Four legs of a drone stand round its liquid tank. Below the tank's widest line, each leg needs a support for the tank's sloping side.

- Leg: 20 mm aluminium tube with a 3.2 mm cross hole. It leans 16.4° from the vertical, inward toward its top. Take the hole's centre as datum; its axis is parallel to the tank's side.
- Tank side: a flat polyethylene wall, 44.3 mm from the hole's centre, measured square to the leg. It leans 39.2° against the leg, away from it toward the foot.
- Load: tank, liquid and battery weigh 15.2 kg. In a 3 g landing one support may take a quarter, 112 N vertically. Because the wall is steep, that becomes 289 N square to it.
- Spread the load; the wall is about 2 mm thick.
- Exposed to crop chemicals and rain.
- 12,000 a year; one design must serve left, right, front and rear.

The steep wall makes this a wedge: 289 N acts on the face, of which 183 N runs down the leg. I use PA6-GF30, moulded as a collar with a prong.

The collar is about 26 mm across and bored 20.2 mm for the leg. It is 14 mm high, and a neck adds 10 mm above, so that a longer grip resists tilting. One M3 bolt through the leg's hole fixes its height.

Two 3 mm ribs, 14 mm deep, carry the pad. At the collar they see 183 N × 31 mm; divided by 196 mm³, that is 29 MPa in bending, modest for this material.

The pad is 18 mm wide and cut to the wall's 39.2° lean, so it bears over about 18 × 18 mm: 289 / 324 = 0.9 MPa on the tank. The piece is symmetrical about the plane through leg and prong, so it fits every corner.

The model, in FreeCAD:

```python
"""Tank rest."""

import math
import FreeCAD as App
import Part
from FreeCAD import Vector

M3_CLEAR = 3.4
LEG_D = 20
SKID_X = 221
SKID_Z = 20
LEG_SPLAY = 16.4
TEE_D = 25.4
REST_AT = 164
COLLAR_D = 25.8
COLLAR_H = 14
REST_NECK = 10
TANK = ((124, 115, -116, 205), (200, 147, -166, 208), (290, 120.5, -158, 204.5))


def sin(degrees):
    return math.sin(math.radians(degrees))


def cos(degrees):
    return math.cos(math.radians(degrees))


def tan(degrees):
    return math.tan(math.radians(degrees))


def post(d, z0, z1, taper):
    """A round post that is d across at z0 and narrows toward z1."""
    height = abs(z1 - z0)
    r0, r1 = d / 2, d / 2 - height * tan(taper)
    if z1 < z0:
        r0, r1 = r1, r0
    return Part.makeCone(r0, r1, height, Vector(0, 0, min(z0, z1)))


def slab(x, y, z0, z1, taper):
    """A bar along x that has the width y at z0 and narrows toward z1."""
    less = abs(z1 - z0) * tan(taper)
    profile = Part.makePolygon([
        Vector(x[0], y[0], z0),
        Vector(x[0], y[1], z0),
        Vector(x[0], y[1] - less, z1),
        Vector(x[0], y[0] + less, z1),
        Vector(x[0], y[0], z0),
    ])
    return Part.Face(profile).extrude(Vector(x[1] - x[0], 0, 0))


def leg_to_slope(at, lower):
    """The tank's upper or lower side face, seen from a point of the leg: its distance and its lean against the leg."""
    (z0, w0, *_), (z1, w1, *_) = TANK[:2] if lower else TANK[1:]
    lean = math.degrees(math.atan2(w0 - w1, z1 - z0))
    x, z = SKID_X - at * sin(LEG_SPLAY), SKID_Z + at * cos(LEG_SPLAY)
    return (x - w0) * cos(lean) + (z - z0) * sin(lean), lean - LEG_SPLAY


def collar_bore(shape):
    for way in (1, -1):
        shape = shape.cut(post(LEG_D + 0.2, 0, way * (COLLAR_H + REST_NECK), -0.6))
    return shape


REST_REACH, REST_LEAN = leg_to_slope(REST_AT, True)


def rest_side(depth):
    """The space from the tank's face to depth behind it, on the leg's side."""
    block = Part.makeBox(depth, 40, 160, Vector(-REST_REACH, -20, -80))
    return block.rotated(Vector(0, 0, 0), Vector(0, 1, 0), -REST_LEAN)


def rest_blank():
    """A prong from the leg whose pad lies under the tank's belt."""
    top = COLLAR_H / 2
    collar = post(COLLAR_D + COLLAR_H * tan(0.7), top, -top, 0.7)
    neck = post(COLLAR_D - 1, top, top + REST_NECK, 0.7)
    prongs = [slab((-70, -9), (y - 1.5, y + 1.5), top, -top, 0.7).common(rest_side(60)) for y in (-6, 6)]
    pad = slab((-70, -9), (-9, 9), top, -top, 0.7).common(rest_side(3))
    rest = collar.multiFuse([neck, pad] + prongs).removeSplitter()
    return collar_bore(rest)


rest = rest_blank()
rest = rest.cut(Part.makeCylinder(M3_CLEAR / 2, TEE_D + 2, Vector(0, -TEE_D / 2 - 1, 0), Vector(0, 1, 0)))

result = rest.removeSplitter()
Part.show(result)
```
